This cover closes a starter clutch for good and holds its pinion in. Heights are from the front rim of the clutch cup.
- Cup: steel, 45 mm outside, reaching back to −12.1. It has a groove 0.2 mm deep at −4.4, with a 1.4 mm flat and a 0.8 mm ramp on each side.
- On the rim lie a 0.4 mm ring of 44.4 mm diameter and, on that, two half washers 0.8 mm thick and 42 mm across. They must be pressed down.
- The pinion's teeth, 25.8 mm tip diameter, pass through the front and start at 2.05 at the nearest.
- The starter's housing leaves 47 mm diameter.
- Forward pull on the half washers: 100 N.
- Dust and splash. 50,000 a year, never reopened.

Only 1 mm a side lies between cup and housing, which rules out screws or a thread. A drawn cap in 0.5 mm DC01 brings the diameter to 46 mm, and soft sheet can be rolled into the cup's groove after fitting. It is zinc plated against splash.

The wall is drawn straight with 0.2 mm of play on the cup. Rolling takes up the play and forms the band, 0.2 mm deep, that holds the stack down. So shallow a band is the weak point, and the 100 N pull has to be tested.

The front is flat inside and rests on the half washers at 1.2 mm. The inside corner radius is 1.5 mm, three times the sheet, which draws safely and starts just where the half washers end. The 27 mm hole clears the teeth by 0.6 mm a side. At 11.3 mm high, the wall reaches well behind the groove.

The part in FreeCAD (millimetres):

```python
"""Shell, front up. Its z = 0 is the wall's rear end, at -9.6 from the cup's front rim.

CUP_TOP, HALF_Z, SHELL_Z and BAND_Z are heights from the rear end of the clutch's body, 34.3 mm behind that rim.
"""

import FreeCAD as App
import Part
from FreeCAD import Vector

SLEEVE_L = 22.2
CUP_D = 45
CUP_H = 12.1
CUP_TOP = SLEEVE_L + CUP_H
WASHER_T = 0.4
HALF_T = 0.8
HALF_Z = CUP_TOP + WASHER_T
SHELL_T, SHELL_H, SHELL_R = 0.5, 11.3, 2
SHELL_BORE, SHELL_PLAY = 27, 0.2  # the bore clears the teeth; the play on the cup is rolled out
SHELL_Z = HALF_Z + HALF_T + SHELL_T - SHELL_H
BAND_Z, BAND_W, BAND_RAMP, BAND_DEPTH = 29.9, 1.4, 0.8, 0.2


def corner(body, r, z):
    """The round edge of radius r at the height z."""
    return [
        e for e in body.Edges
        if isinstance(e.Curve, Part.Circle)
        and abs(e.Curve.Radius - r) < 0.01 and abs(e.Curve.Center.z - z) < 0.01
    ]


def band(r, z):
    """The rolled band in a wall of radius r, about the height z, from below."""
    low, high = z - BAND_W / 2, z + BAND_W / 2
    return [(r, low - BAND_RAMP), (r - BAND_DEPTH, low), (r - BAND_DEPTH, high), (r, high + BAND_RAMP)]


rolled = True

inner = (CUP_D if rolled else CUP_D + SHELL_PLAY) / 2
outer, lid = inner + SHELL_T, SHELL_H - SHELL_T
wall = lambda r: band(r, BAND_Z - SHELL_Z) if rolled else []
points = [
    (inner, 0), (outer, 0), *wall(outer), (outer, SHELL_H), (SHELL_BORE / 2, SHELL_H), (SHELL_BORE / 2, lid),
    (inner, lid), *wall(inner)[::-1], (inner, 0),
]
profile = Part.Face(Part.makePolygon([Vector(x, 0, z) for x, z in points]))
shell = profile.revolve(Vector(0, 0, 0), Vector(0, 0, 1), 360)
shell = shell.makeFillet(SHELL_R, corner(shell, outer, SHELL_H))
shell = shell.makeFillet(SHELL_R - SHELL_T, corner(shell, inner, lid))

result = shell
Part.show(result)
```
